A pump whose crankcase is too low for its motor stands on two supports, one along each side. One design should serve left and right.
- Crankcase: flat pads, facing outward, 48 mm from the pump's middle. Two M8 bolts pass across the pump, 125 mm apart and 45 mm above the floor. Above the pads, which end 54.5 mm from the floor, the casing bulges outward.
- Floor: M8 bolts in a row 64.5 mm from the pump's middle, 80 to 180 mm apart, centred between the crankcase bolts.
- Load: an 11 kg pump, and a belt pulling rearward with 1.5 kN, 107 mm above the floor.
- Wet floor, water spray.
- 16,000 a year.

An angle does the job: an upright against the pad and a foot outward to the floor bolts. It is stamped from 3 mm S235, bent to a 2.5 mm inside radius and zinc plated against the wet.

The upright is 54 mm high, 0.5 mm below the bulge. The foot is 29.5 mm wide, with its slots 16.5 mm from the back. They are 76 mm long and take bolts from 69 to 203 mm apart. Everything is symmetrical about the middle, so a rail turned round fits the other side.

The belt tips the pump about the rails' rear ends with 160 N m. With floor bolts 80 mm apart, the front one is 160 mm from there and holds 0.5 kN per rail. Its 13.5 mm lever bends about 43 mm of the foot to 105 MPa, under half the yield.

Three more holes and two slots in the upright stay free. The corners are rounded for handling.

The part in CadQuery (millimetres):

```python
"""Rail. The upright stands on x = 0, the foot points to +x, the length lies along y."""

import cadquery as cq

RAIL_LENGTH = 240
RAIL_HEIGHT = 54
RAIL_FOOT = 29.5
RAIL_T = 3
RAIL_BEND_R = 2.5
RAIL_CORNER, RAIL_FOOT_CORNER, RAIL_HOLE_D, RAIL_HOLE_Z = 16, 10, 9, 45
RAIL_BOLT, RAIL_END_HOLE, RAIL_SLOT, RAIL_FOOT_SLOT = 62.5, 100, 22, (68, 76, 16.5)  # foot slot: middle, length, from the back

half = RAIL_LENGTH / 2
bend = RAIL_BEND_R + RAIL_T

rail = (
    cq.Workplane("XZ")
    .moveTo(0, RAIL_HEIGHT)
    .lineTo(0, bend)
    .tangentArcPoint((bend, 0), relative=False)
    .lineTo(RAIL_FOOT, 0)
    .lineTo(RAIL_FOOT, RAIL_T)
    .lineTo(bend, RAIL_T)
    .tangentArcPoint((RAIL_T, bend), relative=False)
    .lineTo(RAIL_T, RAIL_HEIGHT)
    .close()
    .extrude(half, both=True)
    .edges("|X and >Z")
    .fillet(RAIL_CORNER)
    .edges("|Z and >X")
    .fillet(RAIL_FOOT_CORNER)
)

upright_holes = (
    cq.Workplane("YZ")
    .pushPoints([(y, RAIL_HOLE_Z) for y in (-RAIL_END_HOLE, -RAIL_BOLT, 0, RAIL_BOLT, RAIL_END_HOLE)])
    .circle(RAIL_HOLE_D / 2)
    .extrude(RAIL_T)
)
upright_slots = (
    cq.Workplane("YZ")
    .pushPoints([(s * RAIL_BOLT / 2, RAIL_HOLE_Z) for s in (-1, 1)])
    .slot2D(RAIL_SLOT, RAIL_HOLE_D)
    .extrude(RAIL_T)
)
foot_slots = (
    cq.Workplane("XY")
    .pushPoints([(RAIL_FOOT_SLOT[2], s * RAIL_FOOT_SLOT[0]) for s in (-1, 1)])
    .slot2D(RAIL_FOOT_SLOT[1], RAIL_HOLE_D, 90)
    .extrude(RAIL_T)
)

result = rail.cut(upright_holes).cut(upright_slots).cut(foot_slots)
```
